Power button for a toy robot, 60,000 a year. Depth y is from the drum's axis, heights from the ground, mm.

The drum's wall is 1.5 thick, its outside at y 34.3 by the button; it is a cone, of radius 35.0 at height 2.8 and 34.1 at height 41.3. The opening is 7.4 wide, from height 31.0 to 35.4, with corners of radius 1.0 below; its upper end is closed only after the button has dropped in from above. Behind the wall, two fixed hooks face outward at y 30.2. They begin 3.9 from the middle, their webs 5.4 from it, between heights 32.6 and 38.7. A board edge lies at y 30, between heights 31.0 and 32.2; the pad must pass above it.

The switch's plunger, 2.5 × 0.8, ends at y 29.6, height 32.9. It clicks at 3 N after 0.25. A rubber pad, 4 × 3 × 2 thick, about 10 N/mm, goes between cap and plunger.

A hand gripping the drum must not work the switch. A pen may be jabbed at the button with 50 N.

A flat palm pushes the button flush but no further, so the click must come later. A soft fingertip reaches deeper and needs a test. The cap stands 0.4 mm proud. The click comes after 0.1 mm of gap, 3/10 = 0.3 mm of pad and 0.25 mm of switch, together 0.65 mm.

The cap is injection moulded in ABS. Its face is 7 by 4 mm, with 0.2 mm of play in the opening. Behind the wall it spreads into wings 10.4 mm wide. They keep it from falling out and reach 1.3 mm over each hook. After 1.0 mm of travel they land there, and the hooks, not the switch, stop the jab. The wings then still clear the board's edge by 0.2 mm.

Their lower corners are chamfered, so the cap finds its way when it is dropped in. A recess 0.5 mm deep in the back locates the pad.

The model, in CadQuery:

```python
"""Button cap. Faces +Y. Its wings lie between the drum's wall and the two stops, and their chamfered lower corners are a lead-in"""

import cadquery as cq

LEAD_IN = 0.3
PLAY = 0.1  # a side, where mouldings locate each other
FOOT_R, FOOT_Z = 35.0, 2.8
SEAM_Z = 38.7
DOME_R, BAND_Z = 34.1, 41.3
WALL = 1.5
BUFFER_R = 0.5
BUTTON_Z = 33.2
BUTTON_W = 7.0
BUTTON_H = 4.0
BUTTON_R = 0.8
BUTTON_PROUD = 0.4
WING_W, WING_Y, WING_BOTTOM, WING_TOP = 10.4, 31.2, 30.4, 38.4
CUSHION_W = 4.0
CUSHION_H = 3.0
CUSHION_SINK = 0.5
CUSHION_Z = 33.9


def drum_r(z):
    return FOOT_R + (DOME_R - FOOT_R) * (z - FOOT_Z) / (BAND_Z - FOOT_Z)


def drum_cone(inset, bottom=FOOT_Z, top=SEAM_Z):
    """All that lies deeper than inset behind the drum's outside."""
    cone = cq.Solid.makeCone(
        drum_r(bottom) - inset, drum_r(top) - inset, top - bottom, pnt=cq.Vector(0, 0, bottom)
    )
    return cq.Workplane(obj=cone)


wings = (
    cq.Workplane("XY", origin=(0, WING_Y, WING_BOTTOM))
    .box(WING_W, FOOT_R - WING_Y, WING_TOP - WING_BOTTOM, centered=(True, False, False))
    .edges("|Y and <Z")
    .chamfer(2 * LEAD_IN)
    .intersect(drum_cone(WALL))
)
cap = (
    cq.Workplane("XZ", origin=(0, WING_Y, BUTTON_Z))
    .rect(BUTTON_W, BUTTON_H)
    .extrude(WING_Y - FOOT_R)
    .edges("|Y")
    .fillet(BUTTON_R)
    .intersect(drum_cone(-BUTTON_PROUD))
    .union(wings)
)
# A recess locates the pad
recess = (
    cq.Workplane("XZ", origin=(0, WING_Y, CUSHION_Z))
    .rect(CUSHION_W + 2 * PLAY, CUSHION_H + 2 * PLAY)
    .extrude(-CUSHION_SINK)
    .edges("|Y")
    .fillet(BUFFER_R)
)

result = cap.cut(recess)
```
